Design the corner piece that holds a phone at its far right corner, next to the rear camera, while a robot taps the screen. The datum is the middle of a 20 mm wide profile, on its top face, level with the phone's far end; the profile runs along the phone and has a slot for an M5 nut. The phone's right edge lies 1.15 mm right of the datum. The corner radius is 10 mm and the thickness 7.3 mm. The phone rests 8 mm above the profile on a stuck-on pad, 5 mm across and 2 mm thick. The rear camera, 11 mm across and 1 mm proud, is centred 10.35 mm left of the datum and 9 mm in from the phone's end, and must touch nothing. The piece must adjust sideways to bear on the phone. Forces stay under 3 N. Twenty are needed a year.

The phone covers the profile here, so a screw beside it is impossible. I put the M5 screw beyond the phone's end, 5.5 mm from it, where its 9.5 mm head just clears the phone.

The hole is a slot across the profile with 7 mm of travel. The nut can't move sideways, so this slot gives the adjustment: up to 6.5 mm outward and 0.5 mm inward.

The ledge is 6 mm high, and the 2 mm pad leaves the camera 1 mm of air. The pad sits 19 mm in from the phone's end, more than 3 mm clear of the camera's rim.

Above the ledge, a pocket with 0.15 mm play follows the R10 corner. The walls rise to 18 mm, 2.7 mm over the glass. Outside, the outline is a polygon with cut-off corners and 1 mm radii.

At this volume and load, printed PETG is enough. The part prints on its flat seat, without supports.

The part in FreeCAD (millimetres):

```python
"""Far right clamp."""

import FreeCAD as App
import Part
from FreeCAD import Vector

CLEAR = {2: 2.4, 3: 3.4, 4: 4.5, 5: 5.5}
NEST_X, NEST_PITCH = 37.5, 71
PHONE_L = 138.4
PHONE_W = 67.3
PHONE_R = 10
PHONE_X = 76
NEST_PLAY = 0.15
CLAMP_H, LEDGE_H, STEP_H, CLAMP_EDGE = 18, 6, 10, 1
FAR_SCREW = -5.5
CROSS_SLOT = (-6.5, 0.5)
FAR_BASE = [(-13, -11), (10, -11), (15, -4), (15, 8), (4.5, 23), (-6, 23), (-13, 8)]
FAR_BOSS = [(-13, -11), (10, -11), (15, -4), (15, 8), (4.5, 23), (-2, 23), (-13, 2)]
rail_x = NEST_X + NEST_PITCH
way = -1


def round_upright(solid, radius):
    """Fillet the vertical edges of a prism."""
    edges = [e for e in solid.Edges if e.BoundBox.ZLength > 1]
    return solid.makeFillet(radius, edges)


levels = []
for outline, height in ((FAR_BASE, STEP_H), (FAR_BOSS, CLAMP_H)):
    points = [Vector(u, way * v, 0) for u, v in outline][::way]
    face = Part.Face(Part.makePolygon(points + points[:1]))
    levels.append(round_upright(face.extrude(Vector(0, 0, height)), CLAMP_EDGE))
part = levels[0].fuse(levels[1]).removeSplitter()

length = PHONE_L + 2 * NEST_PLAY
width = PHONE_W + 2 * NEST_PLAY
corner = Vector(PHONE_X - rail_x - width / 2, way * PHONE_L / 2 - length / 2, LEDGE_H)
phone = round_upright(Part.makeBox(width, length, CLAMP_H, corner), PHONE_R)
part = part.cut(phone)

u0, u1 = CROSS_SLOT
v = way * FAR_SCREW
r = CLEAR[5] / 2
slot = Part.Wire([
    Part.LineSegment(Vector(u0, v - r, 0), Vector(u1, v - r, 0)).toShape(),
    Part.Arc(Vector(u1, v - r, 0), Vector(u1 + r, v, 0), Vector(u1, v + r, 0)).toShape(),
    Part.LineSegment(Vector(u1, v + r, 0), Vector(u0, v + r, 0)).toShape(),
    Part.Arc(Vector(u0, v + r, 0), Vector(u0 - r, v, 0), Vector(u0, v - r, 0)).toShape(),
])
part = part.cut(Part.Face(slot).extrude(Vector(0, 0, CLAMP_H)))

result = part.removeSplitter()
Part.show(result)
```
